It carries a microphone's arm round the calf, inside a curved band. Measure from the band's axis, the slot's mid-height and the slider's index. The band spans 82 to 90 mm radius and is 22 mm high. Its 5 mm slot opens into a chamber 8.6 mm high, from 84 to 87.6 mm.

The arm's upright 4 × 24 mm pin stands at 78.3 mm radius, 40 degrees behind the index, its top 7.5 mm up. Its fork is 18.6 mm tall; its spring's fixed leg and a 15 × 4 × 1.5 mm rubber stop need seats. Parked, the arm's 4.4 mm high tip reaches 86.1 mm radius near the index, its 23 mm head fills 73 to 80 mm, and a 5 × 2 mm magnet holds it 17 degrees behind the index.

An M3 thumb screw and a loose jaw 10 mm wide, under the band, must hold 5 N along it. Nothing may stand outside the band, nor above 9.5 mm. Add a lead clip. 20 a year.

Everything hangs on the inner side, so a thin curved wall, 79 to 81.75 mm in radius, is the backbone. Through the slot a 4.5 mm high key joins it to a T head 8 mm high, with 0.25 to 0.3 mm of play in the chamber.

The parked arm's tip needs a window through wall and key and into the head. I therefore run the key on to 18° behind the index, so it ties the wall on both sides of the cut. A shallow hollow takes the back of the microphone's head.

An outrigger reaches back to 48° and carries two 2.5 mm lugs, reamed in line to 3.97 mm so that the pin presses in.

The lock's block hangs beside the window, with an M3 insert at 78 mm radius and two 2 mm cheeks that stop the jaw from turning. Of 250 N from the screw, about 97 N pinch the band and hold 39 N.

Sintered PA12 slides well dry and needs no supports under the key.

The model, in CadQuery:

```python
"""Slider. It lies about the track's axis, with its index on +x. An outrigger along the band carries the arm's pivot."""

from math import acos, atan2, cos, degrees, radians, sin
import cadquery as cq

PUSH, SLIDE, LEAD_IN = 0.2, 0.25, 0.5  # play a side of printed seats and slides; chamfer at their mouths
TAPPING_PILOT = 1.8
INSERT_D = 4
INSERT_HOLE = 6.5
TICK_W, TICK_DEPTH = 0.8, 0.4
TRACK_RI = 82
TRACK_H = 22
SLOT_H = 5
CHAMBER_RI = 84
CHAMBER_RO = 87.6
SLIDER_HALF = 12.5
LAP_R = 85.3
SLIDER_H = 18
WING_R = 79
T_HEAD_H = 8
KEY_START = -18
OUTRIGGER_END, LUG_END, LUG_TOP, CLIP_BLOCK = -48, -26, 7.5, (-28, -21)
DISH = (5, 10, 2.2)  # small and large radius and depth of the hollow that takes the parked head
LOCK_AT, LOCK_R, LOCK_BLOCK_R, LOCK_BLOCK_TOP, CHEEK_T, CHEEK_H, HEAD_ROOM = 10, 78, 73.5, 2, 2, 3.5, (13.5, 11.5)
JAW_W = 10
PIN_L = 24
PIN_SEAT = 3.97
LUG_T = 2.5
KNUCKLE_T = 2.5
LUG_GAP = PIN_L - 2 * LUG_T
FORK_H = LUG_GAP - 2 * PUSH
COIL_ROOM, HINGE_WINDOW = 7.6, (-3.8, 5.6)
HEEL_X = -0.2
BUFFER_W = 4
BUFFER_H = 15
BUFFER_T = 1.5
MAGNET_D, MAGNET_T = 5, 2  # two magnets hold an arm parked with 6 N, against 2.8 N from the spring
SPRING_WIRE = 1
COIL_R = 2.85
COIL_PITCH = 1.05
COIL_TURNS = 11
LEG_L, FIXED_LEG, ARM_LEG = 10, 105, 84  # the legs' headings when parked
PARK_R, SKIN_R = 73, 59  # radius of the head's face when parked, and its radius on this calf
PIVOT_R, PIVOT_AT, ARM_L, MAGNET_AT = 78.3, -40, 52, -17
ARM_RI = 75
ARM_RO = 78.6
TIP_H = 4.4
STUD_L = 7.4  # from the ball's centre; the stud is bonded flush with the tip's back
ARM_TIP_BACK = [(4.2, -18), (STUD_L, -12.5), (STUD_L, 2.2)]
CUP_H = 7
PIEZO_T = 0.2
PLATE_T = 0.5
FILM_T = 0.2
WASHER_T = 1.5
SEAT_DEPTH = 2 * PLATE_T + PIEZO_T + WASHER_T
BALL_D = 5
BALL_Z = SEAT_DEPTH + BALL_D / 2
SCREW_BOSS = 6
SLIDER_CLIP_AT = -24


def polar(radius, angle, z=0):
    return cq.Vector(radius * cos(radians(angle)), radius * sin(radians(angle)), z)


def turn(angle):
    return cq.Location((0, 0, 0), (0, 0, 1), angle)


def slab(xs, ys, zs):
    """A box between two values on each axis."""
    spans = (xs, ys, zs)
    return cq.Workplane().box(*(abs(b - a) for a, b in spans)).translate(tuple(sum(span) / 2 for span in spans))


def drill(at, way, d, depth):
    """The tool for a flat-bottomed hole."""
    return cq.Solid.makeCylinder(d / 2, depth, at, way)


def both(half):
    return -half, half


def corner(a, b, opposite):
    """The angle between two sides of a triangle."""
    return degrees(acos((a ** 2 + b ** 2 - opposite ** 2) / (2 * a * b)))


def bearing(point):
    return degrees(atan2(point[1], point[0]))


def arm_angle(face_radius):
    """Between the sensor arm and the line from its pivot to the track's axis."""
    return corner(PIVOT_R, ARM_L, face_radius + FILM_T + BALL_Z)


ARM_SET = arm_angle(PARK_R) - arm_angle(SKIN_R)
BEAM = turn(180 - arm_angle(PARK_R))  # from a hinge, x along its parked arm
PIVOT = turn(PIVOT_AT) * cq.Location((PIVOT_R, 0, 0))
HINGE = PIVOT * cq.Location((0, 0, LUG_TOP - PIN_L / 2))
BALL = PIVOT * BEAM * cq.Location((ARM_L, 0, 0)) * turn(-90)
COIL_ANGLE = 360 * COIL_TURNS + FIXED_LEG + 180 - ARM_LEG - ARM_SET
COIL_H = COIL_PITCH * COIL_ANGLE / 360
LEG_ROOM = FORK_H - 2 * KNUCKLE_T - COIL_H


def sector(inner, outer, heights, angles):
    """Part of an upright ring about the track's axis."""
    return (
        cq.Workplane("XZ")
        .polyline([(inner, heights[0]), (outer, heights[0]), (outer, heights[1]), (inner, heights[1])])
        .close()
        .revolve(angles[1] - angles[0], (0, 0, 0), (0, 1, 0))
        .rotate((0, 0, 0), (0, 0, 1), angles[0])
    )


def hinge_seats():
    """The room for fork and coil, the pin's holes and the seats of spring and buffer, about the hinge."""
    leg_z, buffer_y = -COIL_H / 2, HINGE_WINDOW[0] - BUFFER_W / 2
    leg = slab(
        (0, LEG_L + 1),
        (-COIL_R - SPRING_WIRE / 2, -SPRING_WIRE / 2),
        (leg_z - LEG_ROOM / 2, leg_z + LEG_ROOM / 2),
    ).rotate((0, 0, 0), (0, 0, 1), FIXED_LEG)
    buffer = slab(
        (HEEL_X, HEEL_X + BUFFER_T),
        (buffer_y - BUFFER_W / 2 - LEAD_IN, buffer_y + BUFFER_W / 2 + LEAD_IN),
        both(BUFFER_H / 2 + LEAD_IN),
    )
    return (
        slab(both(COIL_ROOM / 2), HINGE_WINDOW, both(LUG_GAP / 2))
        .union(cq.Workplane().circle(PIN_SEAT / 2).extrude(PIN_L, both=True))
        .union(leg)
        .union(buffer)
    )


back, under = TRACK_RI - SLIDE, -TRACK_H / 2
foot, (small, large, depth) = LUG_TOP - PIN_L, DISH
index, channel = bearing(BALL.toTuple()[0]), JAW_W / 2 + SLIDE

# The lock's block, with two cheeks that keep the jaw from turning, and room for the parked head
slider = (
    slab((LOCK_BLOCK_R, TRACK_RI), both(channel + CHEEK_T), (under - CHEEK_H, LOCK_BLOCK_TOP))
    .intersect(cq.Workplane().circle(back).extrude(TRACK_H, both=True))
    .cut(slab((LOCK_R - JAW_W, LOCK_R + JAW_W), both(channel), (under - CHEEK_H, under)))
    .rotate((0, 0, 0), (0, 0, 1), LOCK_AT)
    .cut(cq.Solid.makeCone(*HEAD_ROOM, WING_R - PARK_R + 1, polar(PARK_R - 1, index), polar(1, index)))
    .union(sector(WING_R, back, (under, SLIDER_H / 2), both(SLIDER_HALF)))
    .cut(drill(polar(LOCK_R, LOCK_AT, under), cq.Vector(0, 0, 1), INSERT_D, INSERT_HOLE))
)

# Outrigger and lugs
slider = (
    slider
    .union(sector(WING_R, back, (under, LUG_TOP), (OUTRIGGER_END, -SLIDER_HALF)))
    .union(sector(WING_R, back, (foot, under), (OUTRIGGER_END, LUG_END)))
)
for heights, end in (((LUG_TOP - LUG_T, LUG_TOP), -SLIDER_HALF), ((foot, foot + LUG_T), LUG_END)):
    slider = slider.union(sector(ARM_RI - LEAD_IN, WING_R, heights, (OUTRIGGER_END, end)))
slider = (
    slider
    .cut(hinge_seats().val().moved(HINGE))
    .cut(drill(polar(ARM_RO + PUSH, MAGNET_AT), polar(1, MAGNET_AT), MAGNET_D + PUSH, MAGNET_T))
)

# The key lies on the slot's lower lip, and the T head runs in the chamber. The key ties it to the wall on both sides of the window
slider = (
    slider
    .union(sector(back, LAP_R - SLIDE, (-SLOT_H / 2, SLOT_H / 2 - 2 * SLIDE), (KEY_START, SLIDER_HALF)))
    .union(sector(CHAMBER_RI + SLIDE, CHAMBER_RO - SLIDE, both(T_HEAD_H / 2), both(SLIDER_HALF)))
)

# Window for the parked arm's tip, and hollow for its head
*back_line, (x, y) = ARM_TIP_BACK
window = (
    cq.Workplane(cq.Plane(BALL))
    .polyline([*back_line, (x, y + LEAD_IN), (0, y + LEAD_IN), (0, back_line[0][1])])
    .close()
    .offset2D(LEAD_IN, "intersection")
    .extrude(TIP_H / 2 + 2 * PUSH, both=True)
)
slider = slider.cut(window).cut(
    cq.Solid.makeCone(small, large, depth, polar(PARK_R + FILM_T + CUP_H + PUSH, index), polar(-1, index))
)

# A block ties the lower lug to the wall, and takes the lead's clip
slider = (
    slider
    .union(sector(ARM_RI - LEAD_IN, WING_R, (foot, under), (CLIP_BLOCK[0], LUG_END)))
    .union(sector(ARM_RI - LEAD_IN, WING_R, (under, under + SCREW_BOSS - LEAD_IN), CLIP_BLOCK))
    .cut(drill(polar(PIVOT_R, SLIDER_CLIP_AT, under), cq.Vector(0, 0, 1), TAPPING_PILOT, SCREW_BOSS - LEAD_IN))
)

# Index for the angle scale
slider = slider.cut(slab((WING_R - 1, TRACK_RI), both(TICK_W / 2), (SLIDER_H / 2 - TICK_DEPTH, SLIDER_H / 2)))

result = slider
```
